The rear plate of a dial indicator's gear train carries three pivot bearings behind the main plate. Coordinates: x right, y up along the spindle, z to the front, from the spindle's axis behind the dial centre.

- Two pillars at (−10.36, 3.69) and (10.36, −3.69): shoulders at z = 4, spigots 3.17 mm across and 0.9 mm long, M2 screws from behind.
- Jewels, 2 mm across and 1 mm long, with a 2.5 mm flange to the front. Flange seats: z = 4 at (0, 0) and (3.69, 10.36); z = −3.2 at (−3.69, −10.36).
- The spindle, 4.79 mm across, slides along y through the space between these levels. A pinion 3.8 mm across, driven by the spindle's rack, stands at the third bearing, from z = −2.1 to 3.
- The case's back is at z = −6.
- Hands are pressed on the arbors with about 55 N, over an anvil.
- 200,000 a year.

Two bearings lie in front of the spindle and one behind it, 7.2 mm apart in level. A separate bracket would add a joint to the bearing that sets the rack's mesh, so one strip does both: 1 mm brass C260, stamped and bent in a progressive die.

The deck spans both pillars and the upper arbor, with pads of 3.5 mm radius. Its rear face at z = 3 clears the spindle by 0.6 mm. A 6 mm wide tab bends back beside the spindle, 0.4 mm from it, and bends again into a foot that carries the third bearing, 0.8 mm behind the spindle. Both bends have an inner radius of 1 mm, one thickness, which this brass takes without cracking.

Bending scatters more than a pivot allows, so the 1.98 mm jewel seats are reamed after it. The sheet is 0.1 mm thicker than the spigots are long, so the screws clamp it on the shoulders.

CAD program (CadQuery, mm):

```python
"""Bridge."""

import cadquery as cq
from math import atan2, cos, degrees, pi, radians, sin, sqrt

PRESS = 0.02
MM_A_TURN = 10
RACK_LINE = 2.1
CENTRES = 11
OFFSET = RACK_LINE + MM_A_TURN / (2 * pi)
TAKE_UP = (OFFSET, sqrt(CENTRES**2 - OFFSET**2))
COUNTER = (-TAKE_UP[0], -TAKE_UP[1])
TRAIN_ANGLE = degrees(atan2(TAKE_UP[1], TAKE_UP[0]))
ARBORS = [COUNTER, (0, 0), TAKE_UP]
PLATE_T = 1
BRIDGE_Z = 3
FOOT_Z = -4.2
BRIDGE_PAD = 3.5
FOOT_PAD = 2.2
TAB_X = -8.8
TAB_W = 6
TAB_Y = -5.8
PILLAR_R = 11
PILLAR_SPIGOT = 3.2
JEWEL_D = 2
JEWEL_SEAT = JEWEL_D - PRESS


def polar(r, angle):
    return r * cos(radians(angle)), r * sin(radians(angle))


PILLARS = [polar(PILLAR_R, TRAIN_ANGLE + a) for a in (90, -90)]


def bridge_deck():
    """The flat of the bridge, up to its first bend."""
    plane = cq.Workplane("XY", origin=(0, 0, BRIDGE_Z))
    outline = [
        (cq.Vector(*p) + cq.Vector(*polar(BRIDGE_PAD, TRAIN_ANGLE + a))).toTuple()[:2]
        for p, a in (
            (PILLARS[1], 180),
            (PILLARS[1], -46),
            (TAKE_UP, -46),
            (TAKE_UP, 46),
            (PILLARS[0], 46),
            (PILLARS[0], 180),
        )
    ]
    pads = plane.pushPoints([*PILLARS, TAKE_UP]).circle(BRIDGE_PAD).extrude(PLATE_T)
    web = plane.polyline(outline).close().extrude(PLATE_T)
    tab = cq.Workplane("XY", origin=(TAB_X, TAB_Y + PLATE_T, BRIDGE_Z)).box(
        TAB_W, -TAB_Y, PLATE_T, centered=False
    )
    return web.union(pads).union(tab)


def bridge_foot():
    """The flat of the foot, behind the spindle, from the tab's second bend on."""
    length = TAB_Y - 2 * PLATE_T - COUNTER[1] + FOOT_PAD
    pad = cq.Workplane("XY", origin=(*COUNTER, FOOT_Z)).circle(FOOT_PAD).extrude(PLATE_T)
    return (
        cq.Workplane("XY", origin=(TAB_X, COUNTER[1] - FOOT_PAD, FOOT_Z))
        .box(TAB_W, length, PLATE_T, centered=False)
        .union(pad)
    )


def joggle():
    """The tab's two bends and the wall between them, drawn as (y, z)."""
    t = PLATE_T
    return (
        cq.Workplane("YZ", origin=(TAB_X, 0, 0))
        .moveTo(TAB_Y + 2 * t, BRIDGE_Z + t)
        .lineTo(TAB_Y + t, BRIDGE_Z + t)
        .tangentArcPoint((TAB_Y - t, BRIDGE_Z - t), relative=False)
        .lineTo(TAB_Y - t, FOOT_Z + 2 * t)
        .tangentArcPoint((TAB_Y - 2 * t, FOOT_Z + t), relative=False)
        .lineTo(TAB_Y - 3 * t, FOOT_Z + t)
        .lineTo(TAB_Y - 3 * t, FOOT_Z)
        .lineTo(TAB_Y - 2 * t, FOOT_Z)
        .tangentArcPoint((TAB_Y, FOOT_Z + 2 * t), relative=False)
        .lineTo(TAB_Y, BRIDGE_Z - t)
        .tangentArcPoint((TAB_Y + t, BRIDGE_Z), relative=False)
        .lineTo(TAB_Y + 2 * t, BRIDGE_Z)
        .close()
        .extrude(TAB_W)
    )


bridge = bridge_deck().union(joggle()).union(bridge_foot())

result = (
    bridge.copyWorkplane(cq.Workplane("XY", origin=(0, 0, BRIDGE_Z + PLATE_T)))
    .pushPoints(ARBORS)
    .hole(JEWEL_SEAT)
    .pushPoints(PILLARS)
    .hole(PILLAR_SPIGOT)
)
```
